- Last spur gear of a robot vacuum's drive. It turns the upright shaft that drives and steers the front wheels.
- Heights in mm from the top of the housing's journal boss, which is 10 across with a bore of 7.2.
- Driven 4 to 1 by an acetal pinion: 12 teeth, module 0.5, shift +0.3, at height 0.8 to 5, 15 mm away.
- Above that pinion, on the same axis, is a wheel of 24.75 tip diameter at 5 to 7.5.
- Shaft: knurled seat 2.4 across from height 1 up to a collar at 11.2; the gear is fitted from below.
- Torque 22 mN m, 90 at stall; 92 rpm.
- When the robot is lifted, shaft and wheel turret hang from this gear, after a drop of 0.4.
- Greased. 200,000 a year.

The stall torque sizes the teeth: 90 mN m at a pitch radius of 12 mm is 7.5 N. On a face 2.5 mm wide that gives roughly 17 MPa at the root, which nylon carries. Nylon also runs well against the acetal pinion.

There are 48 teeth with a shift of −0.3, to match the pinion at 15 mm. A recess thins the web to 1.5 mm.

The hub goes up to the shaft's collar, which sets the gear's height without a gauge. It has to pass the wheel above, which leaves a radius of 2.6 mm, so it is 4.7 mm across at its foot and 4.5 at the top. The bore of 2.34 mm grips the 2.4 mm seat over about 10 mm.

Below the wheel a short hub 9 mm across ends 0.4 mm above the boss. In use it runs clear. When the robot is picked up it lands on the boss, and no separate retaining ring is needed.

CAD program (FreeCAD, mm):

```python
"""Turret gear. Its z = 0 is the wheel's underside, 1 above the top of the journal boss; heights named _Z are above the floor."""

import math
import FreeCAD as App
import Part
from FreeCAD import Vector

THIN = 1.5  # wall of the inner mouldings
DRAFT = 0.7
SEAT_PRESS_D = 2.34
COLLAR_H = 0.7
JOURNAL_D, JOURNAL_Z, TURRET_PLAY = 7, 30, 0.4
MODULE = 0.5
WHEEL_TEETH = 48
SHIFT = 0.3
BACKLASH = 0.1
WHEEL_ADDENDUM = 1.05  # long teeth keep each stage in mesh through its bearings' play
GEAR_W = 2.5
GEAR_HUB_D = 4.2
TURRET_GEAR_Z = 31
BEARING_Z = 42.3


def lean(high, slope=DRAFT):
    """How far a drafted wall moves over that height."""
    return abs(high) * math.tan(math.radians(slope))


def polar(r, angle):
    return Vector(r * math.cos(math.radians(angle)), r * math.sin(math.radians(angle)), 0)


def flank(teeth, module, shift, addendum, backlash, steps):
    """(radius, half the tooth's angle) along an involute flank of 20 degrees, from the root to the tip."""
    pitch, pressure = module * teeth / 2, math.radians(20)
    base, root, tip = pitch * math.cos(pressure), pitch + module * (shift - 1.25), pitch + module * (shift + addendum)
    involute = lambda a: math.tan(a) - a
    half = (module * (math.pi / 2 + 2 * shift * math.tan(pressure)) - backlash / 2) / (2 * pitch) + involute(pressure)
    start = max(base, root)
    radii = [root] * (root < base) + [start + (tip - start) * k / steps for k in range(steps + 1)]
    return [(r, math.degrees(half - involute(math.acos(base / max(r, base))))) for r in radii]


def spur(teeth, shift, module, addendum):
    """A spur gear's outline, with a tooth on +x."""
    side, step = flank(teeth, module, shift, addendum, BACKLASH, 2), 360 / teeth
    curves = []
    for k in range(teeth):
        rising, falling = ([polar(r, k * step + s * a) for r, a in side] for s in (-1, 1))
        if len(side) > 3:
            curves.append(Part.LineSegment(rising[0], rising[1]))
        curves.append(Part.Arc(*rising[-3:]))
        curves.append(Part.LineSegment(rising[-1], falling[-1]))
        curves.append(Part.Arc(falling[-1], falling[-2], falling[-3]))
        if len(side) > 3:
            curves.append(Part.LineSegment(falling[1], falling[0]))
        curves.append(Part.LineSegment(falling[0], polar(side[0][0], (k + 1) * step - side[0][1])))
    return Part.Face(Part.Wire([curve.toShape() for curve in curves]))


def post(z0, z1, d, slope=DRAFT):
    """A round post from z0 to z1, d across at z1."""
    way = Vector(0, 0, math.copysign(1, z1 - z0))
    return Part.makeCone(d / 2 + lean(z1 - z0, slope), d / 2, abs(z1 - z0), Vector(0, 0, z0), way)


def spur_wheel(hub_top, hub_d):
    """A 48-tooth wheel on z = 0 with a recessed web, and its hub up to hub_top."""
    wheel = spur(WHEEL_TEETH, -SHIFT, MODULE, WHEEL_ADDENDUM).extrude(Vector(0, 0, GEAR_W))
    recess = Part.makeCone(9.6, 10, GEAR_W - THIN, Vector(0, 0, THIN))
    recess = recess.cut(Part.makeCone(3.8, 3.4, GEAR_W - THIN, Vector(0, 0, THIN)))
    return wheel.cut(recess).fuse(post(GEAR_W, hub_top, hub_d))


TURRET_SEAT_Z = BEARING_Z - TURRET_PLAY - COLLAR_H

low, top = JOURNAL_Z + TURRET_PLAY - TURRET_GEAR_Z, TURRET_SEAT_Z - TURRET_GEAR_Z
lead = 0.3

gear = spur_wheel(top, GEAR_HUB_D + 0.3)
gear = gear.fuse(post(0, low, JOURNAL_D + 2)).removeSplitter()  # carries the turret when the robot is lifted
gear = gear.cut(Part.makeCylinder(SEAT_PRESS_D / 2, top - low, Vector(0, 0, low)))
gear = gear.cut(Part.makeCone(SEAT_PRESS_D / 2, SEAT_PRESS_D / 2 + lead, lead, Vector(0, 0, top - lead)))

result = gear.removeSplitter()
Part.show(result)
```
